Behind each of two slotted vents in a truck's 5 mm steel side walls, a unit has to be mounted: a fan with its dust filter on one side, a loudspeaker on the other. The outside of the wall should show no screws.

- Both units are 120 mm square, with four M4 screws at 105 × 105 mm, put in from inside the truck.
- The screws reach 4 mm beyond the units' flanges.
- The filter's opening is 110 mm in diameter, the speaker's cone 102 mm.
- The slots cover 100 × 118 mm, centred on the unit.
- The heavier unit weighs 320 g. The truck shakes, and the air is dusty, so the fan should draw through the slots and not round its edge.
- One design for both sides, 300 a year.

Threads for the units have to sit behind the wall, since screws through it would show. A flat ring welded to the inside gives them. At 5 mm thick it takes the 4 mm of screw that stands out, so no screw end bears on the wall.

The ring is 126 mm square, which leaves a 3 mm rim round the 120 mm unit for the weld. Four M4 threads sit at 105 × 105 mm. The solid face between them seals the fan's edge, so air comes in only through the window.

The window is 110 mm in diameter, like the filter's opening, and clears the speaker's cone. It does cover most of the short slots at the top and bottom of the vent, which the round filter could not use anyway.

It is laser-cut from mild steel, which welds to the wall, and tapped.

The model, in build123d:

```python
"""Vent frame."""

from build123d import *

SIDES = (-1, 1)
CUT = Mode.SUBTRACT
UP = (Align.CENTER, Align.CENTER, Align.MIN)


def grid(dx, dy, x=0, y=0):
    return [(x + i * dx / 2, y + j * dy / 2) for i in SIDES for j in SIDES]


VENT_SCREWS = grid(105, 105)
VENT_FRAME = (126, 110, 5)


def slab(x0, x1, y0, y1, z0, z1, r=0, mode=Mode.ADD):
    """A block between limits; r rounds its upright edges."""
    with BuildSketch(Plane.XY.offset(z0)) as outline:
        with Locations(((x0 + x1) / 2, (y0 + y1) / 2)):
            RectangleRounded(x1 - x0, y1 - y0, r) if r else Rectangle(x1 - x0, y1 - y0)
    extrude(outline.sketch, z1 - z0, mode=mode)


def boss(d, z0, z1, points=((0, 0),), at=Location(), mode=Mode.ADD):
    """Round bosses, or with mode=CUT holes, along the z of a place."""
    with Locations(*[at * Pos(x, y, z0) for x, y in points]):
        Cylinder(d / 2, z1 - z0, align=UP, mode=mode)


def holes(d, z0, z1, points=((0, 0),), at=Location()):
    boss(d, z0, z1, points, at, CUT)


w, window, t = VENT_FRAME
with BuildPart() as part:
    slab(-w / 2, w / 2, -w / 2, w / 2, -t, 0, 6)
    holes(window, -t, 0)
    holes(4, -t, 0, VENT_SCREWS)

result = part.part
```
